One of two supports for a slow hollow output shaft, on the side where its angle is read. Datum: the gearcase face; z outward, y up, angles from +x toward +y.

- Gearcase: 65 mm bore, four M4 threads on 72 mm at 45°.
- Bearing: 20 × 32 × 7, from z 25 to 32; up to 350 N radial.
- Shaft collar, 33.4 mm, ending at z 5: grease must stay behind it.
- Shaft gear: 32 mm over its tips, z 7 to 13. It meets a 44 mm gear centred at y −36, z 7.5 to 12.5.
- Outer flange at z 35: 50 mm diameter, 27.97 mm pilot 2 mm long, three M4 screws on 41 mm at 30°, 150° and 270°.
- Two 5 mm stop pins at radius 22 mm, at 46.1° and 118.9°, reach to z −9. Each takes 520 N sideways.
- 400 a year.

Bearing alignment decides the process. The spigot and the bearing seat are turned in one chucking from 6061 aluminium, so they share an axis.

The spigot is 64.97 mm by 3 mm, behind an 80 mm flange that takes the gearcase screws. A 50 mm barrel runs out to z 35. The 32 mm seat ends in a 28 mm lip, which keeps the bearing in and centres the outer flange's pilot. Inboard of the seat the bore is 34 mm, so only 0.3 mm is open round the shaft's collar and the grease stays in.

A window from z 6 to 15 lets the second gear reach the first. It is cut flat to 12 mm below the axis, and the gear's tips come to 14 mm, so 2 mm is clear.

The stop pins are pressed 6 mm deep into 4.98 mm holes in the spigot's face. The barrel's end has three M4 threads, 12.5 mm deep.

The model, in OpenSCAD:

```openscad
// Sensor housing.

$fn = 180;

LEAD_IN = 0.5;  // chamfer of seats, spigots and shaft ends
GRIP = 0.02;  // interference of pressed pins and keys
PITCH = 0.7;  // M4
CLEAR = 4.5;  // M4
MAIN_BEARING = [20, 32, 7, 23.8];  // 6804
CASE_BORE = 65;
CASE_PCD = 72;
HOUSING_D = 80;
HOUSING_T = 5;
SPIGOT_LEN = 3;
SNOUT_D = 50;
SNOUT_LEN = 35;
HOUSING_BORE = 34;
LIP_D = 28;
SEAT_FROM = 25;
SEAT_LEN = 7.1;
SNOUT_THREAD = 12.5;
PIN_D = 5;
STOP_PIN_AT = 22;
STOP_PIN_SEAT = 6;
SENSOR_WINDOW = [6, 15, 12];  // from, to, distance of its floor from the axis
FLANGE_PCD = 41;
ARM_DROOP = 30;
FIST_RANGE = [-30, 225];  // the full fist, from the arm level
OVERRUN = 3;  // the stop pins stand a little beyond it
SHAFT_RANGE = [FIST_RANGE[0] - OVERRUN - ARM_DROOP, FIST_RANGE[1] + OVERRUN - ARM_DROOP];

SIDES = [-1, 1];
STOP_PIN_ANGLES = [for (i = [0, 1]) -ARM_DROOP - SHAFT_RANGE[i] - SIDES[i] * asin(PIN_D / STOP_PIN_AT)];

eps = 0.01;

// A blind thread, with its core hole two pitches deeper.
module tapped(size, depth) {
    translate([0, 0, -depth])
        cylinder(d = size, h = depth + eps);
    translate([0, 0, -depth - 2 * PITCH])
        cylinder(d = size - PITCH, h = depth + 2 * PITCH + eps);
}

module housing_body() {
    spigot = (CASE_BORE - 0.03) / 2;
    housing = HOUSING_D / 2;
    snout = SNOUT_D / 2;
    lip = LIP_D / 2;
    seat = MAIN_BEARING[1] / 2;
    inner = HOUSING_BORE / 2;

    rotate_extrude()
        polygon([
            // outside, from the spigot up
            [inner + LEAD_IN, -SPIGOT_LEN],
            [spigot - LEAD_IN, -SPIGOT_LEN],
            [spigot, -SPIGOT_LEN + LEAD_IN],
            [spigot, 0],
            [housing, 0],
            [housing, HOUSING_T - LEAD_IN],
            [housing - LEAD_IN, HOUSING_T],
            [snout, HOUSING_T],
            [snout, SNOUT_LEN - LEAD_IN],
            [snout - LEAD_IN, SNOUT_LEN],
            // inside, from the lip down
            [lip + LEAD_IN, SNOUT_LEN],
            [lip, SNOUT_LEN - LEAD_IN],
            [lip, SEAT_FROM + SEAT_LEN],
            [seat, SEAT_FROM + SEAT_LEN],
            [seat, SEAT_FROM + LEAD_IN],
            [seat + LEAD_IN, SEAT_FROM],
            [inner, SEAT_FROM],
            [inner, -SPIGOT_LEN + LEAD_IN]
        ]);
}

module bearing_housing() {
    difference() {
        housing_body();
        for (angle = [45 : 90 : 315])
            rotate([0, 0, angle])
                translate([CASE_PCD / 2, 0, -eps])
                    cylinder(d = CLEAR, h = HOUSING_T + 2 * eps);
        for (angle = [30 : 120 : 270])
            rotate([0, 0, angle])
                translate([FLANGE_PCD / 2, 0, SNOUT_LEN])
                    tapped(4, SNOUT_THREAD);
    }
}

// the sensor gear reaches in through a window
module sensor_window() {
    translate([-SNOUT_D, -SNOUT_D, SENSOR_WINDOW[0]])
        cube([2 * SNOUT_D, SNOUT_D - SENSOR_WINDOW[2], SENSOR_WINDOW[1] - SENSOR_WINDOW[0]]);
}

difference() {
    bearing_housing();
    sensor_window();
    for (angle = STOP_PIN_ANGLES)
        translate([STOP_PIN_AT * cos(angle), STOP_PIN_AT * sin(angle), -SPIGOT_LEN - eps])
            cylinder(d = PIN_D - GRIP, h = STOP_PIN_SEAT + LEAD_IN + eps);
}
```
